Along both long edges of a folding solar panel runs a frame member; four panels a year need eight. The panel is 1,632 x 1,168 mm: two 0.3 mm aluminium skins, 24 mm apart, on honeycomb. The member must close the core's edge flush with the skins and be bonded to both. At the tip it meets a cross member 20 mm wide and 24 high at the corner; at the root a 55 mm cross member ends against its inner side. Cells start 57 mm from the edge. The panel weighs about 10 kg and sees 3 g across its face, held at the root and at the middle of its tip. Air inside must escape on the way to vacuum.

In a sandwich the skins carry the bending, so the edge member mainly closes the core and gives the glue a face. A tube does that with little mass: 20 x 24 mm with 1 mm walls weighs 0.37 kg, where a solid bar would weigh 2.1. Eight of them save about 14 kg. I saw it from 6063-T6 rectangular tube, drill five holes in its inner side and clear it of burrs and chips. Its height is the core's 24 mm, and 20 mm of width gives each skin a broad bond while it stays well clear of the cells. The tip end is mitred at 45 degrees to meet the cross member, so the outer edge is 1,632 long and the inner one 1,612. The root end is cut square and stays open past the root member, which lets this tube and the hollow tip member breathe out. Skins and frame shut in the honeycomb and the hollow root member, so these breathe out through this tube too. With a plain inner side, about 42 litres of air at 1 bar would stay in the honeycomb and push the skins apart with some 175 kN. So that side has five 5 mm holes at mid-height, where they suit either edge of the panel: one 27.5 mm from the root end, into the root member, and four along the honeycomb, 250 to 1,420 mm from that end. The honeycomb must be the vented kind, whose cells pass air to each other, and the glue at its edge must leave 30 mm free at each of the four.

CAD program (OpenSCAD, mm):

```openscad
// Panel spar. Its square end stays open at the root, and vents this tube, the tip's cross member and, by holes in the inner side, the root's cross member and the honeycomb.

$fn = 96;

PANEL_L = 1632;
PANEL_CORE = 24;
PANEL_EDGE = 20;
PANEL_TUBE_WALL = 1;
VENT_D = 5;
VENTS = [27.5, 250, 640, 1030, 1420];  // from the root end: one into the root's cross member, four along the honeycomb

length = PANEL_L - PANEL_EDGE / 2;
width = PANEL_EDGE;
height = PANEL_CORE;
wall = PANEL_TUBE_WALL;
mitres = [0, 45];

lean = [for (m = mitres) width / 2 * tan(m)];

difference() {
    linear_extrude(height, center = true)
        polygon([
            [-length / 2 - lean[0], -width / 2],
            [length / 2 - lean[1], -width / 2],
            [length / 2 + lean[1], width / 2],
            [-length / 2 + lean[0], width / 2]
        ]);
    cube([2 * length, width - 2 * wall, height - 2 * wall], center = true);
    for (x = VENTS)  // through the inner side only
        translate([x - length / 2, -width / 2, 0])
            rotate([90, 0, 0])
                cylinder(d = VENT_D, h = 4 * wall, center = true);
}
```
